This piece joins a wafer-spinning rotor to its drive plate and carries every upright of the rotor. Positions are from the shaft axis, with x towards the cassette's open side.

- Drive plate: 35 mm spigot, which centres the rotor; four 1/4-20 screws on a 198 mm circle, on the x and y axes.
- Locate five 9.525 mm rods: one at x = 54, and four at radius 63.5, 13 degrees either side of +y and -y.
- Locate two 5 mm pins at y = ±52.
- Four flat-ended bars also stand on the face, out to radius 101. All uprights are welded on, which will distort the piece.
- Runs at up to 2,800 rpm in DI water, warm nitrogen and peroxide wipes; nothing may leak through under the uprights.
- At most 280 mm across and 3 kg.
- 200 a year, without dies.

Welding, water and peroxide point to low-carbon 316L plate. A laser-cut blank turned all over gives a true rim and faces without tooling.

The disc is 254 mm across and 6.35 mm thick, about 2.5 kg. At 9.5 mm thick it would weigh nearly 3.8 kg and break the limit.

The bore finishes at 35 H8 for the spigot. Because welding pulls the plate, 0.8 mm stays on the bore and drive face until the uprights are on, and both are then skimmed together. Four 7.1 mm holes clear the 1/4-20 screws, leaving the spigot to do the centring.

Rods and pins stand in blind sockets 3 mm deep, bored 9.6 and 5.1 mm, so they find their places without a fixture for each. Stopping short leaves 3.35 mm of plate below and no leak path to the drive face. The flat-ended bars get no sockets; a mandrel in the bore can place them. Turned edges and bolt holes carry 0.5 mm chamfers.

The part in build123d (millimetres):

```python
"""Base disc."""

from build123d import *

INCH = 25.4
EDGE = 0.5  # chamfer on turned edges and bolt holes
DISC_D, DISC_T = 10 * INCH, INCH / 4
BORE_D = 35
BOLT_CIRCLE, BOLT_HOLE, BOLTS = 198, 7.1, 4
SOCKET_DEPTH = 3  # blind sockets place the rods and pins for welding
ROD_SOCKET, PIN_SOCKET = 9.6, 5.1
SIDE_RADIUS, SIDE_ANGLE = 63.5, 13  # the side rods back the cassette's walls
RETAINER_RADIUS = 54  # the retainer dips between the cassette's flanges, set in so far that spinning returns the wafers to their pockets
PIN_Y = 52
BOLT_PLACES = PolarLocations(BOLT_CIRCLE / 2, BOLTS).locations
SIDE_PLACES = [Rot(Z=side + turn) * Pos(SIDE_RADIUS, 0) for side in (-90, 90) for turn in (-SIDE_ANGLE, SIDE_ANGLE)]
RETAINER_PLACE = Pos(RETAINER_RADIUS, 0)
PIN_PLACES = [Pos(0, -PIN_Y), Pos(0, PIN_Y)]

with BuildPart() as disc:
    with BuildSketch():
        Circle(DISC_D / 2)
        Circle(BORE_D / 2, mode=Mode.SUBTRACT)
        with Locations(BOLT_PLACES):
            Circle(BOLT_HOLE / 2, mode=Mode.SUBTRACT)
    extrude(amount=DISC_T)
    chamfer(disc.edges().filter_by(GeomType.CIRCLE), EDGE)
    with BuildSketch(Plane.XY.offset(DISC_T)):
        with Locations(*SIDE_PLACES, RETAINER_PLACE):
            Circle(ROD_SOCKET / 2)
        with Locations(PIN_PLACES):
            Circle(PIN_SOCKET / 2)
    extrude(amount=-SOCKET_DEPTH, mode=Mode.SUBTRACT)

result = disc.part
```
